A bicycle rim brake hangs on its frame by this one fastener. From front to back it passes through a 4 mm plate with a 6.4 mm square hole (corners 0.75 mm), a 6.5 mm spacer, a saddle 2.3 mm thick at its middle, a frame tube of 12 to 16 mm with a hole of 6.1 to 6.5 mm, a second such saddle, a mudguard bracket of 0 to 3 mm, a 1.6 mm washer and an M6 × 1 lock nut 7 mm high. The brake's arms swing 12 mm in front of the plate and hide the front end from any spanner; the nut is tightened to 8 to 10 N m, pad drag tips the brake with up to 32 N m, and 200,000 a year must stand rain and salt.

Since no spanner reaches the front, the plate has to hold the bolt still. A 6.1 mm square neck does that. It is 3.6 mm long, so it ends inside the 4 mm plate and the head can pull down flat.

The thickest stack, with a 16 mm tube and a 3 mm bracket, is 42.7 mm to the back of the nut, so the shank is 45 mm long. With a 12 mm tube and no bracket the nut seats 28.7 mm from the head. The thread starts at 16 mm and covers both.

The head is a flat disc, 10 mm across and 2.4 mm high. It stands proud, because a countersink would take metal from the plate at its most loaded place, and there is 12 mm of room.

At 10 N m the clamp is 10 / (0.2 × 0.006) = 8,300 N, or 415 MPa on 20.1 mm². Class 10.9 leaves over half its yield for bending. The bolt is cold headed from 23MnB4, thread rolled and coated with black zinc flake.

CAD program (FreeCAD, mm):

```python
"""Mounting bolt."""

import FreeCAD as App
import Part
from FreeCAD import Vector

M6 = 6
TIP_CHAMFER = 0.6
FLAT_HEAD, SQUARE, NECK_R = 10, 6.1, 0.75  # the bolt is keyed by a square neck under a flat head
MOUNT_L = 45
MOUNT_HEAD_H, MOUNT_NECK = 2.4, 3.6  # the head, mostly behind the arms, stands proud, as a countersink would weaken the plate


def screw_tip(size, z):
    return Part.makeCone(size / 2 - TIP_CHAMFER, size / 2, TIP_CHAMFER, Vector(0, 0, z))


head = MOUNT_HEAD_H
neck = MOUNT_NECK
length = MOUNT_L

square_neck = Part.makeBox(SQUARE, SQUARE, neck, Vector(-SQUARE / 2, -SQUARE / 2, -neck))
upright = [e for e in square_neck.Edges if e.BoundBox.ZLength > neck / 2]
square_neck = square_neck.makeFillet(NECK_R, upright)

flat_head = Part.makeCylinder(FLAT_HEAD / 2, head)
shank = Part.makeCylinder(M6 / 2, length - TIP_CHAMFER, Vector(0, 0, TIP_CHAMFER - length))

bolt = flat_head.multiFuse([square_neck, shank, screw_tip(M6, -length)]).removeSplitter()

result = bolt
Part.show(result)
```
